Forty spring contacts connect a plug-in computer card to a robot's circuit board. Pupils push the card in from above and pull it out many times a term.

Take y = 0 on the middle line of the plastic slot and z = 0 on the board. The slot is 5.8 mm wide and 11 high. The card, 1.6 mm thick, has room from y -0.35 to y 1.55 and stops at z 3.5; its contact pads face -y. At each pad, at 1.27 mm pitch, the plastic has a channel 0.6 mm wide, open to the card and reaching back to y -1.15, up to z 10. A 0.25 mm deep groove runs from the channel's foot out at the -y side, where the solder pads lie.

One set of 40 goes into each robot: 60,000 sets a year.

Each contact has to press on its pad, let the card slide in and end in a foot that can be soldered and inspected. Phosphor bronze springs, conducts and solders, and strip stamping suits 2.4 million contacts a year.

The strip is 0.25 mm thick and, up to z 3, 0.6 mm wide, to fill its channel. That suits the root, but it would leave the moving leaf no play, and the leaf could jam: above z 3 it is 0.5 mm wide, with 0.05 mm free on each side. The foot runs along the board and ends 1.3 mm outside the housing. The leaf climbs the channel's back wall to z 3, then leans out to y 0.25 at z 7.5. Above that it leans back to y -0.7, behind the card's path, so the card's edge meets a ramp and not a tip.

A card against the far wall pushes the leaf back by 0.3 mm. Over the 4.6 mm of free leaf that gives about 0.6 N and 540 MPa, so the strip must be spring temper. A card forced hard towards the contacts can double that and leave a set; the plastic wall stops it there.

The leaf needs a deeper channel at the top to move that far. Its tip swings back 1.65 times as far as the bend, so 0.5 mm for a card against the far wall, and a back wall at y -1.15 leaves it only 0.2 mm. It would strike there after 0.12 mm of push; from then on the leaf would be propped at both ends, over ten times as stiff, and be bent for good. The housing's designer is therefore asked to cut the channels back to y -2.1 from z 8 up, and to open them at the top for the mould's core. That clears the 1 mm swing under a forced card and leaves 0.8 mm of plastic behind. The force and stress above hold only with that cut, so it must be made before the contacts are.

The model, in FreeCAD:

```python
"""Slot contacts."""

import FreeCAD as App
import Part
from FreeCAD import Vector

SLOT_W = 5.8
CARD_T = 1.9
CARD_OFFSET = 0.6
CONTACTS, CONTACT_PITCH, CONTACT_W, CONTACT_T, CONTACT_TAIL = 40, 1.27, 0.6, 0.25, 1.3
LEAF_W = 0.5  # the moving leaf has play in its 0.6 mm channel


def row(count, pitch):
    return [(k - (count - 1) / 2) * pitch for k in range(count)]


wall, tail, t = CARD_OFFSET - CARD_T / 2 - 0.8, -SLOT_W / 2 - CONTACT_TAIL, CONTACT_T
profile = [(tail, 0), (wall + t, 0), (wall + t, 3), (wall + 1.4, 7.5), (wall + t + 0.2, 9.5), (wall + 0.2, 9.5), (wall + 1.4 - t, 7.5),
           (wall, 3), (wall, t), (tail, t)]
points = [Vector(-CONTACT_W / 2, y, z) for y, z in profile]
contact = Part.Face(Part.makePolygon(points + points[:1])).extrude(Vector(CONTACT_W, 0, 0))

# above the root, trim both sides of each leaf
trim_w = CONTACT_PITCH - LEAF_W
contact = contact.cut([Part.makeBox(trim_w, SLOT_W, 7, Vector(x - trim_w / 2, -SLOT_W / 2, 3)) for x in row(2, CONTACT_PITCH)])
contact = contact.Solids[0]

result = Part.makeCompound([contact.translated(Vector(x, 0, 0)) for x in row(CONTACTS, CONTACT_PITCH)])
Part.show(result)
```
